The back of a robot's elbow housing is open so that three motors can be fitted and changed, and it needs a lid. Taking the middle motor's axis as datum, the housing's flat rim is 272 mm wide and runs from 163 mm below to 98 mm above, with corner radii of 28 mm at the bottom and 68 mm at the top. It has ten M6 threads: 124 mm out at 110 and 56 below, 116 out at 58 above, 42 out at 86 above, and 50 out at 151 below, on both sides. The middle motor, 80 mm square, stands 22 mm out of the rim, and cables pass round it. Dust and oil mist must stay out (IP54), and the lid will take knocks. Plan for 300 a year.

The lid must swallow a motor's end and its cables, so it is a dish and not a plate. A356 cast in sand gives that shape from a cheap pattern, and stands knocks better than thin sheet.

The dish is 50 mm deep outside and 43 mm inside. That leaves about 21 mm behind the motor for cables to turn. The crown is 7 mm thick and slopes in from the sides, which also draws easily from the sand.

Round the edge the wall is about 20 mm thick. It gives a wide, stiff rim for a gasket, and the ten screws pass through it. Each head sits in a milled scallop that opens sideways, on a seat 12 mm above the rim, so short screws serve and no head stands proud. The rim is faced in one pass, and tumbling then breaks the edges for the hands that lift the lid off.

The model, in CadQuery:

```python
"""Rear cover.

X runs forward, Y across and Z up. The middle motor's axis lies at y = 0, z = 150, and the rim at x = -122, with the crown behind it."""

import math
import cadquery as cq

STOCK = 3  # machining allowance


def polar(r, angle, centre=(0, 0)):
    return centre[0] + r * math.cos(math.radians(angle)), centre[1] + r * math.sin(math.radians(angle))


ELBOW_W = 276
ELBOW_TOP = 250
ELBOW_UNDER = -15
ELBOW_REAR = -122
REAR_SCALLOPS = [((s * y, z), 90 + s * (way - 90)) for s in (1, -1) for y, z, way in ((124, 40, 0), (124, 94, 0), (116, 208, 30), (42, 236, 90), (50, -1, -90))]  # a screw, and the way its seat opens
REAR_SCREWS = [p for p, _ in REAR_SCALLOPS]
REAR_END, REAR_CROWN, COVER_WALL = -156, -172, 6


def elbow_outline(inset, under=ELBOW_UNDER, corner=30):
    w = ELBOW_W / 2 - inset
    low, high = under + inset, ELBOW_TOP - inset
    return (
        cq.Sketch()
        .polygon([(-w, low), (w, low), (w, high), (-w, high), (-w, low)])
        .vertices("<Y")
        .fillet(max(corner - inset, 4))
        .reset()
        .vertices(">Y")
        .fillet(70 - inset)
        .reset()
    )


def tapered(levels):
    """Lofts elbow_outline(inset) through levels (place along X, inset)."""
    sections = [elbow_outline(inset).moved(cq.Location(cq.Vector(0, 0, level))) for level, inset in levels]
    return cq.Workplane("YZ").placeSketch(*sections).loft(ruled=True)


REAR_SEAT = ELBOW_REAR - 12

body = tapered([(ELBOW_REAR + STOCK, 2), (REAR_END + 9, 3.5), (REAR_END + 3, 6), (REAR_END, 12), (REAR_CROWN, 62)])
room = tapered([(ELBOW_REAR + STOCK, 22), (REAR_END + 12, 23.5), (REAR_END + 5, 28), (REAR_CROWN + COVER_WALL + 1, 64)])
cover = body.cut(room)

# the rim's face
facing = (
    cq.Workplane("YZ", origin=(ELBOW_REAR, 0, (ELBOW_TOP + ELBOW_UNDER) / 2))
    .rect(ELBOW_W + 4, ELBOW_TOP - ELBOW_UNDER + 4)
    .extrude(STOCK + 1)
)
cover = cover.cut(facing)

# the screws' seats, each one pass of an end mill
for p, way in REAR_SCALLOPS:
    notch = (
        cq.Workplane("YZ")
        .workplane(offset=REAR_END - 3)
        .pushPoints([polar(14 / 2, way, p)])
        .slot2D(14 + 11.1, 11.1, way)
        .extrude(REAR_SEAT - REAR_END + 3)
    )
    cover = cover.cut(notch)

screw_holes = (
    cq.Workplane("YZ")
    .workplane(offset=REAR_SEAT)
    .pushPoints(REAR_SCREWS)
    .circle(6.6 / 2)
    .extrude(ELBOW_REAR - REAR_SEAT)
)
cover = cover.cut(screw_holes)

result = cover
```
